A small solar toy needs its grasshopper's face, which also keeps the front edge of the solar panel down. It goes on after the panel, pushed tailward. 200,000 are needed a year.

Positions are in mm: x tailward from the panel's front edge, z up from the panel's underside, y from the centreline.

- Trunk: flat front face at x = -0.3, 9.4 wide, from z = -8.6 to 0, with a notch 3 wide in the middle from z = -6.1 to the top. A channel 2.6 wide, from z = -7.5 to -5.7, runs back from it to x = 9.7.
- Panel: 18 wide; on the centreline its domed top is at z = 1.8 where x = 2, and may vary by 0.3.
- Eyes: two, 5.2 across, with flat sticky backs, looking sideways and a little forward.
- Feelers: one 0.45 nylon line, doubled, both ends leaving the face forward, about 2 apart.
- Loads: shaking of 0.13 N at 150 Hz, and drops from 1 m. The trunk takes the thumb loads on the panel.
- Sun-warmed to 60 °C.

The face is rounded all over and carries features front and back, so I mould it in ABS, which takes drops and 60 °C. The mould opens along x, and everything is shaped to draw that way.

A peg of 2.4 x 1.6 mm, 9 mm long, fills the trunk's channel with 0.1 mm of play a side at its root and, through its draft, 0.2 mm at its tip. Its length keeps the head straight and gives the glue area. Its end is chamfered to find the hole.

Above it, a tab 3.7 mm wide reaches 2 mm over the panel, 0.35 mm clear of the resin, so a thick coat still passes under.

Each cheek has a flat for an eye, turned 22 degrees forward. Two 0.6 mm holes, 1.9 mm apart, take the feeler line; its loop is glued in the hollow behind them.

The hollow stops above the peg. The chin stays solid, nearly 4 mm deep, and may show a sink mark.

The part in build123d (millimetres):

```python
"""Head."""

import math
from bisect import bisect
from functools import cache
from itertools import accumulate
from build123d import *

DRAFT, SEAT_DRAFT, WALL, BLEND = 1, 0.6, 1, 0.3
PANEL_L, PANEL_W, BOARD_T = 30, 18, 0.8
RESIN_H, RESIN_EDGE = 1.5, 0.05
PANEL_PLAY = 0.35  # under the tab: room for the scatter of board (0.1), resin (0.2) and moulding (0.05)
WAIST_Z = -0.8
NECK_X = -0.3
NOSE_Z = -1.1
HEAD_ROWS = [
    (-7, 0.3, -1.45, -0.8, 2.0, 2.0),
    (-6.75, 1.3, -2.7, 0.1, 2.0, 2.2),
    (-5.9, 2.6, -4.5, 1.3, 1.9, 2.6),
    (-4.7, 3.6, -6.1, 2.2, 1.9, 3.0),
    (-3.2, 4.3, -7.4, 2.8, 1.9, 3.4),
    (-1.7, 4.65, -8.2, 3.05, 2.0, 3.6),
    (NECK_X, 4.8, -8.6, 3.1, 2.0, 3.7),
    (1, 4.8, -8.7, 3.1, 2.0, 3.7),
    (2.4, 4.7, -8.7, 3.05, 2.0, 3.7),
]
HEAD_ROOM_ROWS = [
    (-5.5, 1.45, -1.8, 0.1, 2.6, 2.6),
    (-4.6, 2.0, -3.0, 0.8, 2.6, 2.8),
    (-3.2, 2.6, -4.1, 1.5, 2.6, 3.2),
    (-1.7, 3.1, -4.6, 1.75, 2.6, 3.6),
    (0.2, 3.5, -4.8, 1.9, 2.6, 3.6),
]
BROW_TAB_X, BROW_TAB_W = 2, 3.7
PEG_L, PEG_W, PEG_Z, PEG_CORNER = 9, 2.4, (-7.4, -5.8), 0.4
LEAD_IN = 0.3
EYE_AT, EYE_YAW, EYE_DIP = (-3.4, 3.85, -1.4), 22, 4
FEELER_Y = 0.95
FEELER_Z = -0.7
FEELER_ROOT_X = -7.5
FEELER_HOLE_D = 0.6
FEELER_LOOP_X = -5.2
HANDS = {"left": -1, "right": 1}
SIDES = tuple(HANDS.values())
UNDER = -10  # clear of the keel


def tan(degrees):
    return math.tan(math.radians(degrees))


def section(x, half, keel, crown, below, above, waist):
    """A rounded outline across x, widest at the waist; both halves lean in a little from there."""
    edges = []
    for high, power in ((crown - waist, above), (keel - waist, below)):
        lean = 1.5 * tan(DRAFT) * abs(high)
        fine = []
        for k in range(401):
            across, rise = math.cos(k * math.pi / 400), math.sin(k * math.pi / 400) ** (2 / power) if 0 < k < 400 else 0
            fine.append(Vector(x, (half - lean * rise) * math.copysign(abs(across) ** (2 / power), across), waist + high * rise))
        run = [0, *accumulate((b - a).length for a, b in zip(fine, fine[1:]))]
        spots = [(bisect(run, s := run[-1] * k / 12) - 1, s) for k in range(1, 12)]
        points = [fine[0], *(fine[i] + (fine[i + 1] - fine[i]) * ((s - run[i]) / (run[i + 1] - run[i])) for i, s in spots), fine[-1]]
        ways = [Vector(0, -lean, way * high).normalized() * (run[-1] / 12) for way in (1, -1)]
        edges.append(Edge.make_spline(points, ways, parameters=list(range(13)), scale=False))
    return Face(Wire(edges))


def sections(rows, count, waist=WAIST_Z):
    """Sections at even steps, on curves that pass through the rows and never overshoot them."""
    steps = [math.hypot(b[0] - a[0], max(abs(v - u) for u, v in zip(a[1:4], b[1:4]))) for a, b in zip(rows, rows[1:])]
    rates = [[(v - u) / h for u, v in zip(a, b)] for a, b, h in zip(rows, rows[1:], steps)]
    slopes = [rates[0], *([2 * p * q / (p + q) if p * q > 0 else 0 for p, q in zip(a, b)] for a, b in zip(rates, rates[1:])), rates[-1]]
    faces = []
    for i in range(count):
        s, k = i * sum(steps) / (count - 1), 0
        while k < len(steps) - 1 and s > steps[k]:
            s, k = s - steps[k], k + 1
        t, h = s / steps[k], steps[k]
        blend = ((1 + 2 * t) * (1 - t) ** 2, t * (1 - t) ** 2 * h, t * t * (3 - 2 * t), t * t * (t - 1) * h)
        row = [sum(w * v for w, v in zip(blend, column)) for column in zip(rows[k], slopes[k], rows[k + 1], slopes[k + 1])]
        faces.append(section(*row, waist))
    return faces


def eye_plane(side):
    """The flat on a cheek: z points outward and y upward."""
    yaw = math.radians(EYE_YAW)
    normal = Vector(-math.sin(yaw), side * math.cos(yaw), -tan(EYE_DIP))
    return Plane((EYE_AT[0], side * EYE_AT[1], EYE_AT[2]), x_dir=Vector(0, 0, 1).cross(normal), z_dir=normal)


def resin_height(x, y=0):
    """The poured coat is a pillow: full in the middle, rounding off to the board's edge."""
    along, across = 1 - abs(2 * x / PANEL_L - 1) ** 7, 1 - abs(2 * y / PANEL_W) ** 5
    return BOARD_T + RESIN_EDGE + (RESIN_H - RESIN_EDGE) * along * across


@cache
def head_skin():
    """The face with a flat on each cheek, the tab that traps the panel, and the peg that slides into the keel."""
    tab_l, tab_z = BROW_TAB_X - NECK_X, resin_height(BROW_TAB_X) + PANEL_PLAY
    with BuildPart() as nape:
        with Locations((NECK_X, 0, 0)):
            Box(PEG_L, PANEL_W, -2 * UNDER, align=(Align.MIN, Align.CENTER, Align.CENTER))
        with BuildSketch(Plane.YZ.offset(NECK_X)):
            with Locations((0, tab_z - tab_l * tan(DRAFT))):
                Rectangle(BROW_TAB_W, 3 * WALL, align=(Align.CENTER, Align.MIN))
        extrude(amount=tab_l, taper=DRAFT, mode=Mode.SUBTRACT)
    with BuildPart() as skin:
        loft(sections(HEAD_ROWS, 26, NOSE_Z))
        add(nape.part, mode=Mode.SUBTRACT)
        fillet(skin.faces().sort_by(Axis.X)[-1].edges().sort_by(Axis.Z)[-1], BLEND)
        fillet(skin.edges().filter_by_position(Axis.X, NECK_X - 0.01, NECK_X + 0.01).filter_by(GeomType.BSPLINE), BLEND)
        for side in SIDES:
            split(bisect_by=eye_plane(side), keep=Keep.BOTTOM)
        with BuildSketch(Plane.YZ.offset(NECK_X)):
            with Locations((0, sum(PEG_Z) / 2)):
                RectangleRounded(PEG_W, PEG_Z[1] - PEG_Z[0], PEG_CORNER)
        extrude(amount=PEG_L, taper=SEAT_DRAFT)
        chamfer(skin.faces().sort_by(Axis.X)[-1].edges(), LEAD_IN - 0.05)
    return skin.part


@cache
def head_room():
    """The hollow of the head and the two feeler holes."""
    with BuildPart() as room:
        loft(sections(HEAD_ROOM_ROWS, 9))
        with BuildSketch(Plane.YZ.offset(FEELER_LOOP_X)):
            with Locations(*((side * FEELER_Y, FEELER_Z) for side in SIDES)):
                Circle(FEELER_HOLE_D / 2)
        extrude(amount=FEELER_ROOT_X - FEELER_LOOP_X)
    return room.part


with BuildPart() as head:
    add(head_skin())
    add(head_room(), mode=Mode.SUBTRACT)

result = head.part
```
